An indoor 10 kV voltage transformer, cast as one block of filled epoxy and cured at 140 °C, needs a lasting M10 thread at each of its two line terminals, 6,000 a year in all. Measured down from the face on which the cable lug sits, the 19 mm wide flat top of a resin boss lies at 1.5 mm, a 0.5 mm² copper lead arrives level at 35 mm and ends 0.75 mm short of the terminal's axis, and the coil's bobbin begins at 41 mm. The lug has a 10.5 mm hole and is up to 5 mm thick; an M10 x 25 bolt clamps it through 4.5 mm of washers at 20 N·m, and the terminal carries at most 0.03 A but sees 75 kV impulses, in clean rooms up to 40 °C.

The current is tiny, so torque and the bolt's reach set the sizes. The insert is turned from brass C360, which cuts freely and takes solder, then tumbled and plated with 2.5 µm of nickel, which holds back the brass's zinc, and 5 µm of tin for the lug face and the joint.

- **Outside:** 18 mm, knurled against turning. About 29 mm of knurl lies in resin, so 20 N·m loads it to 20,000 / (9 x π x 18 x 29) = 1.4 MPa. The lug bears on brass, not on the boss.
- **Thread:** 23 mm deep. The bolt enters 20.5 mm without a lug and 15.5 mm with a 5 mm one, so it never bottoms. The hole is blind, with 4.7 mm of brass under the drill point, which keeps resin out.
- **Groove:** 2 mm wide and 0.7 mm deep near the buried end, where resin locks it against pull.
- **Pin:** 3 mm thick and 4 mm long below the 33 mm body, so the lead meets it halfway. Its end is rounded 1 mm, because a sharp edge at line voltage would concentrate the field. The lead ends 0.75 mm inside the pin, where solid brass would stop it, so a 1 mm hole is drilled across the pin, 35 mm below the lug face, to take the bared 0.8 mm wire. The insert is set with this hole in line with the lead, and solder fills the hole and covers its edges.

The part in build123d (millimetres):

```python
"""Primary insert."""

from math import radians, tan
from build123d import *

PLATE_T = 4
SADDLE_Z = 14
PRIMARY_INSERT = (10, 23, 18, 33, 4)
PITCH = {4: 0.7, 5: 0.8, 6: 1, 8: 1.25, 10: 1.5}
GROOVE_W, GROOVE_DEPTH, GROOVE_FROM_END, PIN_D, PIN_R, INSERT_EDGE, COLLAR_D, COLLAR_H = 2, 0.7, 4, 3, 1, 0.5, 16, SADDLE_Z - PLATE_T
RUN_OUT, DRILL_POINT = 2.5, 140
PIN_HOLE = 1  # for the lead's bared 0.8 mm wire
DOWN = (Align.CENTER, Align.CENTER, Align.MAX)


def cast_insert(m, depth, d, length, pin, collar=False, tapped=True):
    """Knurled against turning (the knurl isn't drawn) and grooved against pulling out; its mouth is at z = 0."""
    with BuildPart() as part:
        Cylinder(d / 2, length, align=DOWN)
        if collar:
            Cylinder(COLLAR_D / 2, COLLAR_H, align=DOWN)
        rims = part.edges().filter_by(GeomType.CIRCLE).sort_by(Axis.Z)
        chamfer([rims[0], rims[-1]], INSERT_EDGE)
        with BuildSketch(Plane.XY.offset(GROOVE_FROM_END - length)):
            Circle(d)
            Circle(d / 2 - GROOVE_DEPTH, mode=Mode.SUBTRACT)
        extrude(amount=GROOVE_W, mode=Mode.SUBTRACT)
        if pin:
            Cylinder(PIN_D / 2, length + pin, align=DOWN)
            fillet(part.edges().sort_by(Axis.Z)[0], PIN_R)
            with Locations(Pos(0, 0, -length - pin / 2) * Rot(0, 90, 0)):  # across the pin, level with the lead
                Hole(PIN_HOLE / 2)
        if tapped:
            drill_r, drilled = (m - PITCH[m]) / 2, depth + RUN_OUT * PITCH[m]
            with BuildSketch(Plane.XZ):
                Polygon((0, 0), (0, -drilled - drill_r / tan(radians(DRILL_POINT / 2))), (drill_r, -drilled),
                        (drill_r, -depth), (m / 2, -depth), (m / 2, 0), align=None)
            revolve(axis=Axis.Z, mode=Mode.SUBTRACT)
    return part.part


tapped = True

result = cast_insert(*PRIMARY_INSERT, tapped=tapped)
```
